Mains terminals in a heater sit on an earthed steel back panel. Something has to keep a stray strand of wire from reaching the steel.

- Two bought terminal strips stand side by side, each 38 mm wide and 23 mm high, their centres 48 mm apart.
- The wire openings face up and down. Their lower edges are only 1.2 mm from the strip's seat.
- Each strip has two M3 screws, 13 mm apart on its horizontal centreline, which pass through to the back panel.
- Free area on the panel: 121 mm wide, reaching 42 mm below the strips' centreline and open above.
- 200 V, up to 25.5 A. The piece must not feed a flame.
- Flat, lightly loaded, inside a warm cabinet.
- 20,000 a year.

A flat insulating sheet under both strips does the job, held by the strips' own screws. I choose flame-retardant polycarbonate 1.5 mm thick, stiff enough to lie flat. A steel-rule die cuts it from strip, holes included, so no mould is needed.

Together the strips cover 86 x 23 mm. The sheet is 110 x 46 mm, which leaves 12 mm at each end and 11.5 mm above and below. The margin that matters is above and below, where a loose strand would come out of a wire opening. The width still fits the 121 mm available.

Four 3.4 mm holes on the centreline, 17.5 and 30.5 mm either side of the middle, pass the M3 screws. The corners are rounded to 3 mm.

The model, in CadQuery:

```python
"""Terminal shield."""

import cadquery as cq

SUPPLY_XS = (498, 546)
SUPPLY_X = sum(SUPPLY_XS) / 2
POLE_PITCH = 13
SHIELD, SHIELD_T = (110, 46), 1.5  # keeps stray strands off the back panel
SMALL_CLEAR = 3.4
STRIP_SCREWS = [(x + side * POLE_PITCH / 2 - SUPPLY_X, 0) for x in SUPPLY_XS for side in (-1, 1)]


shield = (
    cq.Workplane("XY")
    .box(*SHIELD, SHIELD_T, centered=(True, True, False))
    .edges("|Z")
    .fillet(3)
    .faces(">Z")
    .workplane(origin=(0, 0, SHIELD_T))
    .pushPoints(STRIP_SCREWS)
    .hole(SMALL_CLEAR)
)

result = shield
```
